- Job: hold a tubular drive shaft lengthwise in its ball bearing. One of these parts sits on each side of the bearing.
- Shaft: 50 mm h6, hardened, 8 mm wall, smooth, with no groove or shoulder.
- Bearing: 50 x 65 x 7 mm. Its inner ring is 54.8 mm across at the face; anything larger would rub on the outer ring.
- On one side a pulley's face stands 3 mm from the bearing, and a fixed plate with a 61 mm bore surrounds the gap. On the other side the housing's bore is 59 mm.
- Thrust: up to 250 N either way, from the shaft's weight and from a sliding coupling.
- Speed: about 3,400 rpm.
- 80 a year, two to each robot.

With no groove to use, the ring has to grip the shaft itself, so it is shrunk on. The bore is 49.96 mm. On a full-size shaft that presses with about 12 MPa over 3 mm of width and holds about 660 N; on the thinnest h6 shaft it still holds about 400 N, against 250 needed.

The ring is 3 mm wide and just fills the space between bearing and pulley. Its outside is 54.5 mm, so it bears on the inner ring only and turns with it, well clear of the plate and the housing.

Such a thin ring is stretched hard: the hoop stress is about 140 MPa. 42CrMo4 takes that with a wide margin. The ring is turned, parted off and ground. Both sides use the same piece.

CAD program (CadQuery, mm):

```python
"""A4 collar."""

import cadquery as cq

PRESS = {12: 0.022, 15: 0.025, 20: 0.03, 22: 0.03, 24: 0.03, 30: 0.03, 36: 0.04, 37: 0.04, 38: 0.04, 50: 0.04, 55: 0.05, 60: 0.05}  # interference by diameter
A4_TUBE = (50, 8)
A4_COLLAR = (54.5, 3)


def tight(d):
    return d - PRESS[d]


def collar(d, wide, bore):
    return cq.Workplane("XY").circle(d / 2).circle(bore / 2).extrude(wide)


result = collar(*A4_COLLAR, tight(A4_TUBE[0]))
```
